A hose support is strapped round the upper arm of an underwater manipulator, and this part closes the strap on the arm's flat front edge. The arm is 114 mm wide there, with 2 mm chamfers, and four M6 studs come past it from the support behind; measured from the middle of the arm's edge they stand 61.5 mm to each side and 17 mm up and down the arm. Nuts draw each stud to about 1.5 kN, which has to hold the hoses' weight and drag in fresh water, and two parts are needed a year.

The studs pull just outside the arm, so the bar bends over the arm's corners. Contact ends where the chamfer begins, 55 mm from the middle, and the lever is 6.5 mm. Two studs on one side give 2 × 1,500 × 6.5 = 19.5 N m.

A flat bar 56 mm wide and 4 mm thick has a section modulus of 56 × 4² / 6 = 149 mm³ and bears 131 MPa, which stainless 304 takes without setting. It is 141 mm long, so that 9 mm remain beyond the centres of the holes.

The four holes are 6.6 mm. Their exact place matters, because the studs clear the arm's sides by only 1.5 mm.

The laser cuts the whole piece from sheet, with 5 mm corners, and tumbling takes off the burr that might chafe a hose.

CAD program (CadQuery, mm):

```python
"""Saddle bar. x runs along the arm and y across it: the middle of the arm's edge lies at x = 478, y = 0, and the bar rests on the arm at z = 0."""

import cadquery as cq

BAND_X = 478
BAND_PITCH = 34
BAND_Z = 61.5
BAND_BAR = 4
CLEAR = {3: 3.2, 4: 4.5, 5: 5.5, 6: 6.6, 8: 9, 10: 11, 12: 13.5, 16: 17.5, 20: 21}

result = (
    cq.Workplane("XY", origin=(BAND_X, 0, 0))
    .rect(56, 2 * BAND_Z + 18)
    .extrude(BAND_BAR)
    .edges("|Z")
    .fillet(5)
    .faces(">Z")
    .workplane(origin=(BAND_X, 0, BAND_BAR))
    .rarray(BAND_PITCH, 2 * BAND_Z, 2, 2)
    .hole(CLEAR[6])
)
```
